Between a gearbox and the lifting screw above it, a housing encloses the coupling and guides the screw's lower end. Heights are from its lower face.
- It hangs under a steel shelf with a bore of 84.8 mm, 14.9 mm thick, and is held by four M6 screws on a 100 mm circle. They come from below, through the gearbox's plate.
- That plate is 116 mm in diameter, with a spigot of 64 mm, 2 mm high.
- The coupling is 40 mm in diameter and runs from 3 to 69 mm. Its upper set screw, at 57 mm, must be reached by a key from the front.
- A 25 × 52 × 15 ball bearing sits from 76 to 91 mm. It must be free to move along the axis as the screw grows warm.
- Torque 7.5 N m; the drive hangs from it with about 3.5 kg.
- 150 a year.

Torque and weight are small, so the piece is about alignment, and 6061-T6 turns quickly to close fits.

A 116 mm flange, 10 mm thick, lies under the shelf. The 64 mm bore is also the register for the gearbox plate's spigot, and leaves 12 mm around the coupling. Body, pilot and the flange's upper face are turned first. The piece is then held by its body in soft jaws, with that face against them, and register and bearing seat are bored from below in a single chucking, so gearbox and screw share one axis.

The pilot of 84 mm has 0.8 mm of play in the shelf: the housing is set in line with the rails and then clamped. It ends 1 mm below the shelf's top.

The bearing seat is 52 mm and 24 mm deep, from 71 to 95. With a 15 mm bearing in it, that leaves 5 mm below and 4 mm above for the screw to grow.

Above the shelf the body is 76 mm in diameter, with a wall of at least 6 mm. A 12 mm hole at 57 mm lets the key in.

CAD program (FreeCAD, mm):

```python
"""Coupling housing. The 6205 floats in the H7 seat at its top."""

import math
import FreeCAD as App
import Part
from FreeCAD import Vector

T_SHELF = 15.88
LEAD_IN = 0.5  # chamfer on bores, spigots and shaft ends
FIT = 0.04  # play of a spigot or journal, off the shaft
BEARING_D = 52
HOUSING_FLANGE, HOUSING_T, HOUSING_PILOT, HOUSING_D, HOUSING_BORE, HOUSING_L, HOUSING_SEAT = 116, 10, 84, 76, 64, 95, 24
HOUSING_CIRCLE, HOUSING_HOLE, HOUSING_ACCESS, HOUSING_ACCESS_Z = 100, 7, 12, 57
HOUSING_R, HOUSING_PILOT_L = (HOUSING_PILOT - FIT) / 2, HOUSING_T + T_SHELF - 2


def sin(degrees):
    return math.sin(math.radians(degrees))


def cos(degrees):
    return math.cos(math.radians(degrees))


def circle_of(d, angles=(45, 135, 225, 315)):
    """Points on a bolt circle."""
    return [(d / 2 * cos(a), d / 2 * sin(a)) for a in angles]


def turned(profile):
    """Revolves a profile of (radius, z) about the Z axis."""
    points = [Vector(r, 0, z) for r, z in profile]
    face = Part.Face(Part.makePolygon(points + points[:1]))
    return face.revolve(Vector(0, 0, 0), Vector(0, 0, 1), 360)


flange, body, seat, c = HOUSING_FLANGE / 2, HOUSING_D / 2, HOUSING_L - HOUSING_SEAT, LEAD_IN
housing = turned([(HOUSING_BORE / 2 + c, 0), (flange - c, 0), (flange, c), (flange, HOUSING_T), (HOUSING_R, HOUSING_T), (HOUSING_R, HOUSING_PILOT_L - 1), (HOUSING_R - 1, HOUSING_PILOT_L),
                  (body, HOUSING_PILOT_L), (body, HOUSING_L - 1), (body - 1, HOUSING_L), (BEARING_D / 2 + 1, HOUSING_L), (BEARING_D / 2, HOUSING_L - 1), (BEARING_D / 2, seat),
                  (HOUSING_BORE / 2, seat - (HOUSING_BORE - BEARING_D) / 2), (HOUSING_BORE / 2, c)])
holes = [Part.makeCylinder(HOUSING_HOLE / 2, HOUSING_T, Vector(x, y, 0)) for x, y in circle_of(HOUSING_CIRCLE)]
holes.append(Part.makeCylinder(HOUSING_ACCESS / 2, HOUSING_D, Vector(0, 0, HOUSING_ACCESS_Z), Vector(1, 0, 0)))  # for the key of the coupling's set screw

result = housing.cut(holes)
Part.show(result)
```
